Datum: motor axis and the stator's rear face, z = 0, positive to the rear, y up, angles from +x.

- Job: closes the motor's rear, carries rear bearing, encoder and power socket.
- Stator: octagon 127 mm across flats, bore 81 mm to centre on. Four M5 bolts at radius 61.5, 22.5° + 90°k, heads bearing at z = 30.5. A 4 mm pin at radius 63.5, 247.5°, stands out 8 mm.
- Rotor: 80 mm across up to z = -3, then a 74 mm disc up to z = 0. Winding with its insulator: from 41.3 mm off the axis out to a twelve-sided ring, 111.8 mm across flats with a flat toward each bolt, 57.9 mm off the axis at its corners, up to z = 13; its links up to 15.5.
- Bearing 47 x 14 at z = 11 to 25, sliding; 2 mm wave spring behind it, 130 N. Radial load 205 N.
- Encoder face z = 40: spigot 25.96 x 4 mm, M4 screws at radius 39.5, 45° + 90°k, 3 mm pin at (30, 0).
- Cover: same face, M3 at radius 59, 45° + 90°k.
- Power socket on top at z = 21: 35 mm square, M3 on a 27 mm square, cups 12 mm deep.
- Leads must stay off the rotor. Earth lead: M4 lug. Thermistor lead: from the winding to the encoder, with a 6 mm square plug.
- Coolant splash. 40,000 a year.

Sealed rooms, bosses and a side-facing socket seat in one piece, 40,000 times a year, suit die casting in A380. The outside parts at z = 21, on the socket's centreline. A slide drawn upward forms the pedestal, its outside as well as its passage: the sides lean in 1.6° toward the top, but have no draft along z.

A 4 mm web at z = 27 to 31 divides winding from wiring and backs the wave spring. A sleeve rises from it round the rotor's end. The power leads run outside the sleeve, and the earth and thermistor leads pass the web through a 28 x 14 mm window.

The sleeve's end is turned to 80.96 mm and enters the stator by 2 mm. It is cut in one chucking with the bearing seat and the encoder's 26 mm seat, so all three share an axis. The bearing's hub has about 4 mm of wall.

The outer wall is 3.2 mm at the stator and thickens into lugs at the bolts. Ribs tie the encoder's four posts to its seat. The earth boss is spot-faced and kept free of paint, so that the toothed washer under the lug bites into bare metal.

CAD program (CadQuery, mm):

```python
"""Rear housing."""

from math import atan2, cos, degrees, hypot, radians, sin, sqrt, tan
import cadquery as cq

FLATS = 127  # across the eight-sided body
FRONT_LEN = 28
STACK_LEN = 112  # gauged under pressure to +-0.25, by a sheet more or less
REAR_LEN = 40
STACK_AT = FRONT_LEN
REAR_AT = STACK_AT + STACK_LEN
STOCK = 0.5  # left on cast faces that are machined
CAST_CORNER, CAST_FILLET = 3, 1  # radii
ROOM_FLATS, INNER_DRAFT = 120.6, 2  # inside of the housing
LUG_R, LUG_ANGLE = 4.7, 50  # metal round each bolt and pin, and half the angle of its flanks
CORNER_R, TIE_ANGLE = 61.5, 22.5  # the tie bolts take every second corner
DOWEL_R = 63.5
REAR_DOWEL_ANGLE = 247.5
SLEEVE_OUT, SLEEVE_PLAY = 2, 0.04  # the sleeve pilots in the stator's bore by its turned end
SLEEVE_BORE, SLEEVE_STOCK, SLEEVE_DRAFT = 76, 0.25, (1, 1.5)  # it also walls the winding and its leads off from the rotor
TIE_HOLE = 5.5
TIE_SEAT, TIE_SEAT_D = 30.5, 9  # counterbore in the rear housing
DOWEL_D = 4
DOWEL_DEPTH = 10
PITCH = {2.5: 0.45, 3: 0.5, 4: 0.7, 5: 0.8}  # ISO coarse threads
FLANGE_DIAGONAL = 165
RIB_T = 3
STATOR_BORE = 81
REAR_BEARING, REAR_BEARING_AT = (20, 47, 14), REAR_AT + 11  # 6204, sealed and greased for life
WAVE_GAP = 2
PARTING, PARTING_STEP, REAR_DRAFT = 21, 0.2, 1.2  # the seam round the housing, where the die parts
PAD, PAD_TOP = 37.5, 65  # foot of the pedestal; heights are from the axis
PEDESTAL, PEDESTAL_TOP = 35, 75.3
PEDESTAL_BORE, PEDESTAL_DEPTH = 27, 21  # the passage for the leads
WEB_FROM = REAR_BEARING_AT + REAR_BEARING[2] + WAVE_GAP - REAR_AT
WEB_T, REAR_HUB_R, REAR_HUB_FROM = 4, 27.5, 10
TIE_WAIST, DOWEL_CORE_AT = 16, 20  # where the core pins from the rear end
SPIGOT_D = 26
SPIGOT_BOSS_R = 16.8
POST_R, POST_BOSS_R, POST_THREAD = 39.5, 4.3, 7.5  # four posts carry the encoder
WINDOW, WINDOW_Y = (28, 14), 50.5  # leads pass the web here, outside the sleeve
EARTH, EARTH_H = (25, 42), 3  # boss for the earth screw, spot-faced and kept free of paint
CLOCK_PIN, CLOCK_PLACE, CLOCK_PLAY = (3, 10), (30, 0), 0.05  # ISO 8745 grooved pin: the encoder fits one way only
SOCKET_SCREWS = 27
SOCKET_THREAD = 7.5
COVER_SCREW_R, COVER_LUG_R, COVER_THREAD = 59, 3.9, 6
BASE_T = 5


def polar(r, angle):
    return r * cos(radians(angle)), r * sin(radians(angle))


def ring_of(r, count, first=0):
    return [polar(r, first + 360 * k / count) for k in range(count)]


def slope(angle):
    return tan(radians(angle))


def on_top(part, y):
    """Turns the part to face up, y above the axis and centred on the parting line."""
    return part.rotate((0, 0, 0), (1, 0, 0), -90).translate((0, y, PARTING))


def placed(part, points, z=0):
    """A copy of the part at each point."""
    return cq.Workplane("XY", origin=(0, 0, z)).pushPoints(points).eachpoint(lambda loc: part.moved(loc), True)


def octagon(flats, corner):
    return cq.Sketch().regularPolygon(flats / 2 / cos(radians(22.5)), 8, 22.5).vertices().fillet(corner).reset()


def tablet(length, width, corner=0):
    outline = cq.Sketch().rect(length, width)
    if corner:
        outline = outline.vertices().fillet(corner).reset()
    return outline


def turned(points):
    """A solid turned about the axis from (radius, z) points."""
    return cq.Workplane("XZ").polyline(points).close().revolve(360, (0, 0, 0), (0, 1, 0))


def drafted(outline, z0, z1, angle):
    """The outline at z0, drawn to z1 with walls that lean in by the angle."""
    return cq.Workplane("XY", origin=(0, 0, z0)).placeSketch(outline).extrude(z1 - z0, taper=angle)


def rounded(corners, z):
    """A closed outline at height z, from corners given by their point and radius."""
    points = [cq.Vector(x, y, z) for (x, y), _ in corners]
    arcs = []
    for k, (_, r) in enumerate(corners):
        p = points[k]
        back = (points[k - 1] - p).normalized()
        ahead = (points[(k + 1) % len(points)] - p).normalized()
        half = back.getAngle(ahead) / 2
        middle = p + (back + ahead).normalized() * (r / sin(half) - r)
        arcs.append(cq.Edge.makeThreePointArc(p + back * (r / tan(half)), middle, p + ahead * (r / tan(half))))
    edges = []
    for arc, following in zip(arcs, arcs[1:] + arcs[:1]):
        edges += [arc, cq.Edge.makeLine(arc.endPoint(), following.startPoint())]
    return cq.Wire.assembleEdges(edges)


def room_outline(lugs, size, z, inset=0):
    """The inside of a housing, with a lug of this size round each hole, given by its radius and angle."""
    flat, outer, inner = ROOM_FLATS / 2 - inset, size - 0.8 - inset, size - 0.8 + inset
    corners = {a: [(polar(flat / cos(radians(22.5)), a), outer)] for a in [22.5 + 45 * k for k in range(8)]}
    for r, angle in lugs:
        side = 22.5 if angle in corners else 0  # from the lug to the normal of the wall it meets
        tip = r - (size + inset) / sin(radians(LUG_ANGLE))
        flank = (flat - tip * cos(radians(side))) / cos(radians(LUG_ANGLE - side))
        x, y = polar(flank, LUG_ANGLE)
        foot, spread = hypot(tip + x, y), degrees(atan2(y, tip + x))
        corners[angle] = [(polar(foot, angle - spread), outer), (polar(tip, angle), inner),
                          (polar(foot, angle + spread), outer)]
    return rounded([corner for a in sorted(corners) for corner in corners[a]], z)


def room(lugs, size, z0, z1, angle):
    """The room from its mouth at z0 to its floor at z1, with drafted walls."""
    mouth = room_outline(lugs, size, z0)
    floor = room_outline(lugs, size, z1, abs(z1 - z0) * slope(angle))
    return cq.Workplane(obj=cq.Solid.makeLoft([mouth, floor], True))


def cast_sleeve(face, root):
    """Rises from the web at z = root, and stands out of the housing's face at z = face."""
    out = 1 if face > root else -1
    tip, outer, inner = face + out * (SLEEVE_OUT + STOCK), STATOR_BORE / 2 + SLEEVE_STOCK, SLEEVE_BORE / 2
    wider, narrower = (abs(tip - root) * slope(angle) for angle in SLEEVE_DRAFT)
    return turned([(inner, tip), (outer, tip), (outer + wider, root + out * 0.8), (outer + wider + 0.8, root),
                   (inner - narrower - 0.8, root), (inner - narrower, root + out * 0.8)])


def sleeve_pilot(face, out):
    """The turned end of a sleeve, from its tip to just inside the housing's face."""
    r, tip = (STATOR_BORE - SLEEVE_PLAY) / 2, face + out * SLEEVE_OUT
    return [(r - 0.3, tip), (r, tip - out * 0.5), (r, face - out * 0.5), (r + 1, face - out * 0.5)]


def stack_face_cut(face, out):
    """What is turned off toward the stator: the stock on the face, and on the sleeve's pilot."""
    pilot, far, beyond = sleeve_pilot(face, out), FLANGE_DIAGONAL / 2, face + out * (SLEEVE_OUT + 1)
    return turned([(0, beyond), (0, pilot[0][1]), *pilot, (pilot[-1][0], face), (far, face), (far, beyond)])


def drill_depth(d, thread):
    return thread + 2.5 * PITCH[d]


def tapped_hole(d, thread):
    """A blind tapped hole below z = 0, with its countersink and the drill's point."""
    core, depth = (d - PITCH[d]) / 2, drill_depth(d, thread)
    return turned([(0, 0), (d / 2 + 0.2, 0), (d / 2, -0.2), (d / 2, -thread), (core, -thread), (core, -depth),
                   (0, -depth - core * slope(20))]).val()


def dowel_hole(d=DOWEL_D, depth=DOWEL_DEPTH):
    """Reamed H7 below z = 0; the drill goes deeper."""
    r, core = d / 2, d / 2 - 0.1
    return turned([(0, 0), (r + 0.3, 0), (r, -0.3), (r, -depth), (core, -depth), (core, -depth - 1),
                   (0, -depth - 1 - core * slope(20))]).val()


TIES = ring_of(CORNER_R, 4, TIE_ANGLE)
REAR_DOWEL = polar(DOWEL_R, REAR_DOWEL_ANGLE)
TIE_LUGS = [(CORNER_R, TIE_ANGLE + 90 * k) for k in range(4)]
REAR_LUGS = [*TIE_LUGS, (DOWEL_R, REAR_DOWEL_ANGLE)]
COVER_LUGS, COVER_SCREWS = ([(COVER_SCREW_R, 45 + 90 * k) for k in range(4)], COVER_LUG_R), ring_of(COVER_SCREW_R, 4, 45)
POSTS = ring_of(POST_R, 4, 45)
SOCKET_HOLES = ring_of(SOCKET_SCREWS / sqrt(2), 4, 45)
WEB_TO, WEB_MID = WEB_FROM + WEB_T, WEB_FROM + WEB_T / 2
CLOCK_DEPTH = CLOCK_PIN[1] - BASE_T + 1
REAR_FLATS = FLATS + 2 * PARTING * slope(REAR_DRAFT)  # at the parting line
REAR_BORE = [(REAR_BEARING[1] / 2 + 0.7, REAR_HUB_FROM), (REAR_BEARING[1] / 2, REAR_HUB_FROM + 0.7), (REAR_BEARING[1] / 2, WEB_FROM),
             (SPIGOT_D / 2, WEB_FROM)]


def pedestal_core():
    """The passage down through the socket's pedestal."""
    return on_top(drafted(tablet(PEDESTAL_BORE, PEDESTAL_BORE, 8.5), 0, -PEDESTAL_DEPTH, 2.2), PEDESTAL_TOP + STOCK)


def cast_rear_housing():
    top = REAR_LEN + STOCK
    winding_room = room(REAR_LUGS, LUG_R, -STOCK, WEB_FROM, INNER_DRAFT).faces(">Z").edges().fillet(CAST_FILLET)
    wiring_room = room(*COVER_LUGS, top, WEB_TO, INNER_DRAFT + 1).faces("<Z").edges().fillet(CAST_FILLET)
    casting = (
        drafted(octagon(REAR_FLATS, CAST_CORNER), PARTING, -STOCK, REAR_DRAFT)
        .union(drafted(octagon(REAR_FLATS + 2 * PARTING_STEP, CAST_CORNER + PARTING_STEP), PARTING, top, REAR_DRAFT))
        .union(on_top(drafted(tablet(PAD + 2, PAD + 2, 5.5), 0, 2, 35), PAD_TOP - 2))
        .union(on_top(drafted(tablet(PEDESTAL + 0.6, PEDESTAL + 0.6, 3.5), 0, PEDESTAL_TOP + STOCK - PAD_TOP, 1.6), PAD_TOP))
        .cut(winding_room)
        .cut(wiring_room)
    )
    # sleeve, bearing hub, encoder seat with its posts and ribs, bosses for the earth screw and the encoder's pin
    hub = turned([(0, REAR_HUB_FROM - STOCK), (REAR_HUB_R, REAR_HUB_FROM - STOCK), (REAR_HUB_R + 0.6, WEB_FROM - 1),
                  (REAR_HUB_R + 1.6, WEB_FROM), (SPIGOT_BOSS_R + 1.5, WEB_TO),
                  (SPIGOT_BOSS_R + 0.5, WEB_TO + 1), (SPIGOT_BOSS_R, top), (0, top)])
    rib = drafted(tablet(POST_R - SPIGOT_BOSS_R + 1, RIB_T + 0.8), WEB_MID, REAR_LEN - 2, 3).val()
    ribs = (
        cq.Workplane("XY")
        .polarArray((SPIGOT_BOSS_R + POST_R) / 2 - 1, 45, 360, 4)
        .eachpoint(lambda loc: rib.moved(loc), True)
    )
    casting = (
        casting.union(cast_sleeve(0, WEB_FROM))
        .union(hub)
        .union(placed(cq.Solid.makeCone(POST_BOSS_R + 0.6, POST_BOSS_R, top - WEB_MID), POSTS, WEB_MID))
        .union(ribs)
        .union(placed(cq.Solid.makeCone(4.9, 4.4, WEB_TO + EARTH_H + STOCK - WEB_MID), [EARTH], WEB_MID))
        .union(placed(cq.Solid.makeCone(3.9, 3.3, top - WEB_MID), [CLOCK_PLACE], WEB_MID))
    )
    # cored holes
    for face in (WEB_FROM, WEB_TO):
        casting = casting.cut(drafted(tablet(*WINDOW, 4), WEB_MID, face, -6).translate((0, WINDOW_Y, 0)))
    bore = turned([(0, REAR_HUB_FROM - STOCK), (REAR_BEARING[1] / 2 - 0.25, REAR_HUB_FROM - STOCK),
                   (REAR_BEARING[1] / 2 - 0.85, WEB_FROM - STOCK), (SPIGOT_D / 2 - 0.5, WEB_FROM - STOCK),
                   (SPIGOT_D / 2 - 0.8, WEB_MID), (SPIGOT_D / 2 - 0.25, top), (0, top)])
    return (
        casting.cut(pedestal_core())
        .cut(bore)
        .cut(placed(cq.Solid.makeCone(2.6, 1.95, TIE_WAIST + STOCK), TIES, -STOCK))
        .cut(placed(cq.Solid.makeCone(1.95, 2.6, WEB_TO + 1 - TIE_WAIST), TIES, TIE_WAIST))
        .cut(placed(cq.Solid.makeCone(1.75, 1.3, DOWEL_DEPTH + 1), [REAR_DOWEL], -STOCK))
        .cut(placed(cq.Solid.makeCone(1.15, 1.55, POST_THREAD + 1), POSTS, top - POST_THREAD - 1))
        .cut(placed(cq.Solid.makeCone(1.4, 2, WEB_TO + 1 - DOWEL_CORE_AT), [polar(DOWEL_R - 1.5, REAR_DOWEL_ANGLE)], DOWEL_CORE_AT))
    )


housing = (
    cast_rear_housing()
    .cut(stack_face_cut(0, -1))
    .cut(cq.Workplane("XY", origin=(0, 0, REAR_LEN)).box(2 * FLATS, 2 * FLATS, 5, centered=(True, True, False)))
    .cut(cq.Workplane("XY", origin=(0, PEDESTAL_TOP, PARTING)).box(2 * PEDESTAL, 5, 2 * PEDESTAL, centered=(True, False, True)))
    .cut(turned([(0, 0), (REAR_HUB_R + 2, 0), (REAR_HUB_R + 2, REAR_HUB_FROM), *REAR_BORE, (SPIGOT_D / 2, REAR_LEN - 0.5),
                 (SPIGOT_D / 2 + 0.5, REAR_LEN), (0, REAR_LEN)]))
)

tie_seats = cq.Workplane("XY", origin=(0, 0, TIE_SEAT)).pushPoints(TIES)
earth_seat = cq.Workplane("XY", origin=(0, 0, WEB_TO + EARTH_H)).pushPoints([EARTH])
housing = (
    housing.cut(tie_seats.circle(TIE_HOLE / 2).extrude(-TIE_SEAT, combine=False))
    .cut(placed(cq.Solid.makeCylinder(TIE_SEAT_D / 2, REAR_LEN - TIE_SEAT), TIES, TIE_SEAT))
    .cut(placed(dowel_hole().rotate(cq.Vector(0, 0, 0), cq.Vector(1, 0, 0), 180), [REAR_DOWEL]))
    .cut(placed(dowel_hole(CLOCK_PIN[0] + CLOCK_PLAY, CLOCK_DEPTH), [CLOCK_PLACE], REAR_LEN))
    .cut(placed(tapped_hole(3, COVER_THREAD), COVER_SCREWS, REAR_LEN))
    .cut(placed(tapped_hole(4, POST_THREAD), POSTS, REAR_LEN))
    .cut(placed(cq.Solid.makeCylinder(TIE_SEAT_D / 2, 2 * STOCK), [EARTH], WEB_TO + EARTH_H))
    .cut(earth_seat.circle(2).extrude(-(WEB_T + EARTH_H + 1), combine=False))
    .cut(on_top(placed(tapped_hole(3, SOCKET_THREAD), SOCKET_HOLES), PEDESTAL_TOP))
)

result = housing
```
